- Guards the rear of a pool cleaner's body against walls, and carries two side guards.
- Datum: centre of the body's shoulder, a flat ring 50 mm across. "Down" is along the body's axis, "behind" is square to it.
- Top: a 42 mm neck with nubs to 43.4 mm rises from the shoulder. A nut of 47.5 mm outside diameter stops 2.5 mm above the shoulder and can clamp something there. Two notches, 4.3 mm wide and 3.2 mm deep, lie 13.6 mm behind the axis and run outward from 18.3 mm to each side of it.
- Bottom: a lug 4.4 mm thick, 260 mm down and 48.5 mm behind, with a pip on each side, 6 mm in diameter and 1.1 mm high.
- Side guards: bosses of 10.4 mm, 3 mm long, enter from both sides 80.6 mm down and 85.6 mm behind, 15.2 mm apart at their shoulders. A 7 mm peg runs between them.
- The body stays within 60 mm behind the axis.
- Knock: 60 N, level and forward, from a wall behind; the body's axis leans at 40° to the floor, its top to the rear. Fitted without tools, 50,000 times a year.

Three fixed places have to be joined by something that stands clear of the body and takes 60 N. One PP moulding, in an impact grade, does it: a collar, a straight stay, a hub and a bow of 135 mm radius.

The collar's 2.5 mm lip lies under the nut, and two teeth in the notches stop it turning. The lower end is a fork that flares at its mouth, rides over the pips and clicks on them, so no tool is needed.

The knock at the knee puts about 77 N along the bow's chord. With 38 mm of sag that is 2,900 N mm on roughly 135 mm³, or 22 MPa with pinned ends; a knock test must confirm it. The bow is 14 mm thick and the stay 11.5 mm. Both are cored from behind, because solid rods would cool slowly and sink. The hub is a 17 mm barrel, hollow between two 3 mm walls that hold the guards' bosses.

The part in build123d (millimetres):

```python
"""Bumper strap. Collar, straight stay, hub for the wings (the side guards), bow and fork in one moulding.

X runs up the body's axis and Z forward. The datum, the centre of the body's shoulder, lies at X = 329.
"""

import functools
import math
from build123d import *

wall = 3
shoulder_x = 329
neck_d = 42
lock_r = 21.7
key_y, key_z, key_w, key_l = 18.6, -13.6, 4, 3  # the collar's two teeth, in notches of the shoulder
pip_d = 6
bow_x, bow_z, bow_r, bow_d = 182, 25, 135, 14
hub_angle, fork_angle = -59, -147
stay_d, stay_top = 11.5, (333, -30.8)
strap_hub_d, strap_hub_w, hub_inset = 17, 15, 6
fork_d, fork_gap, fork_l, fork_lead = 15.5, 5, 10, 18
collar_d, collar_bore, collar_h, collar_lip = 52, 48, 13, 2.5
boss_d = 10.4  # each side guard's boss bears in a wall of the hub
rod_wall = 3.4  # stay and bow are cored out from behind
head_step = 364


def sin(a):
    return math.sin(math.radians(a))


def cos(a):
    return math.cos(math.radians(a))


def tan(a):
    return math.tan(math.radians(a))


def on_bow(angle, inset=0):
    return bow_x + (bow_r - inset) * cos(angle), bow_z + (bow_r - inset) * sin(angle)


knee_x, knee_z = on_bow(hub_angle)
hub_x, hub_z = on_bow(hub_angle, hub_inset)
fork_x, fork_z = on_bow(fork_angle)
stay_l = math.dist((knee_x, knee_z), stay_top)
head_from = shoulder_x + collar_lip
STAY = Plane((knee_x, 0, knee_z), x_dir=(0, 1, 0), z_dir=(stay_top[0] - knee_x, 0, stay_top[1] - knee_z))
LOW = (Align.CENTER, Align.CENTER, Align.MIN)


def channel(plane, d, deep=None, corner=2):
    """Section of the channel that cores a rod of diameter d. It opens toward the plane's +x."""
    floor, half = rod_wall - d / 2, d / 2 - rod_wall
    with BuildSketch(plane) as section:
        out = deep or d
        Polygon((floor, -half), (out, -half - (out - floor) * tan(3)), (out, half + (out - floor) * tan(3)), (floor, half), align=None)
        fillet(section.vertices().group_by(Axis.X)[0], min(0.8 * half, corner))
    return section.sketch


BOW = Axis((bow_x, 0, bow_z), (0, 1, 0))
BOW_START = Plane((knee_x, 0, knee_z), x_dir=(cos(hub_angle), 0, sin(hub_angle)), z_dir=(sin(hub_angle), 0, -cos(hub_angle)))


@functools.cache
def strap_channels():
    """What the mould's rear half cores out of the strap: both channels, the hub's pocket and the fork's slot."""
    r = strap_hub_d / 2 - wall
    with BuildPart() as pocket:
        with BuildSketch(Plane.XY.offset(hub_z + r)):
            with Locations((hub_x, 0)):
                Rectangle(2 * r, strap_hub_w - 2 * wall - 0.2)
        extrude(amount=-1.5 * strap_hub_d, taper=-1)
        fillet(pocket.edges().filter_by(Axis.Y).group_by(Axis.Z)[-1], r - 0.5)
    with BuildPart() as cores:
        revolve(channel(BOW_START, bow_d - 1.5), BOW, hub_angle - fork_angle - math.degrees(fork_l / bow_r) - 1.5)
        extrude(channel(Plane(STAY.offset(-5).origin, x_dir=-STAY.y_dir, z_dir=STAY.z_dir), stay_d), amount=stay_l + 20, dir=STAY.z_dir)
        add(pocket.part)
        with BuildSketch(Plane.XY.offset(fork_z + fork_d / 2 + 1)):
            with Locations((fork_x, 0)):  # its mouth flares, to ride over the pips
                half, lip = fork_gap / 2 - 0.15, -pip_d / 2 - 0.6
                flare = [(fork_l, half), (lip, half), (-fork_l, half + (fork_l + lip) * tan(fork_lead))]
                Polygon(*flare, *[(x, -y) for x, y in flare[::-1]], align=None)
        extrude(amount=-2 * fork_d, taper=-1)
    return cores.part


def hub_outline():
    """The barrel that takes the wings, blended down into the bow."""
    with BuildSketch(Plane.XZ) as outline:
        with Locations((hub_x, hub_z)):
            Circle(strap_hub_d / 2)
            with Locations((3.7 - strap_hub_d / 2, -10)):
                Circle(4)
        make_hull()
    return outline.sketch


@functools.cache
def collar_room():
    with BuildPart() as room:
        with BuildSketch():
            top = shoulder_x + collar_h + 5
            Polygon((shoulder_x - 1, 0), (top, 0), (top, collar_bore / 2 + 0.2), (head_from, collar_bore / 2), (head_from, lock_r + 0.25),
                    (shoulder_x - 1, lock_r + 0.15), align=None)
        revolve(axis=Axis.X)
    return room.part


with BuildPart() as tab:  # joins the stay to the collar
    with BuildSketch(Plane.XY.offset(-neck_d / 2)):
        with Locations((shoulder_x - 0.8, 0)):
            RectangleRounded(2 * collar_h, stay_d + 1.5, 2)
    extrude(amount=-2 * stay_d, taper=1)
    with BuildSketch(Plane.XZ):
        Polygon((shoulder_x, -neck_d / 2 + 1), (shoulder_x - 0.2, stay_top[1] - 3), (shoulder_x, -neck_d), (head_step, -neck_d), (head_step, 0), align=None)
    extrude(amount=stay_d, both=True, mode=Mode.INTERSECT)
    with BuildSketch(STAY):  # its back is round like the stay's
        with Locations((0, stay_d)):
            SlotCenterToCenter(2 * stay_d, stay_d + 0.5, rotation=90)
    extrude(amount=2 * stay_l, mode=Mode.INTERSECT)
with BuildPart() as teeth:  # clock the collar
    with BuildSketch(Plane.YZ.offset(shoulder_x - key_l)):
        Circle(collar_d / 2 - 0.3)
        Rectangle(2 * key_y, collar_d, mode=Mode.SUBTRACT)
        with Locations((0, key_z)):
            Rectangle(collar_d, key_w, mode=Mode.INTERSECT)
    extrude(amount=key_l + 1)
with BuildPart() as strap:
    with BuildSketch(BOW_START):
        Circle(bow_d / 2)
    revolve(axis=BOW, revolution_arc=hub_angle - fork_angle)
    with Locations(Plane((fork_x, 0, fork_z), z_dir=(0, 1, 0))):
        Sphere(fork_d / 2)
    with Locations(Plane((knee_x, 0, knee_z), z_dir=(0, 1, 0))):
        Sphere(bow_d / 2 + 0.3)
    with Locations(STAY):
        Cylinder(stay_d / 2, stay_l, align=LOW)
    extrude(hub_outline(), amount=strap_hub_w / 2, both=True)
    add(tab.part)
    add(strap_channels(), mode=Mode.SUBTRACT)
    with BuildSketch():  # collar
        Polygon((shoulder_x, 0), (shoulder_x + collar_h, 0), (shoulder_x + collar_h, collar_d / 2 - 0.8), (shoulder_x + collar_h - 0.8, collar_d / 2),
                (shoulder_x + 0.4, collar_d / 2), (shoulder_x, neck_d / 2), align=None)
    revolve(axis=Axis.X)
    add(teeth.part)
    add(collar_room(), mode=Mode.SUBTRACT)
    with BuildSketch(Plane.XZ):
        with Locations((hub_x, hub_z)):
            Circle(boss_d / 2 + 0.1)
        with Locations((fork_x, fork_z)):
            Circle(pip_d / 2 + 0.1)
    extrude(amount=strap_hub_w, both=True, mode=Mode.SUBTRACT)

result = strap.part
```
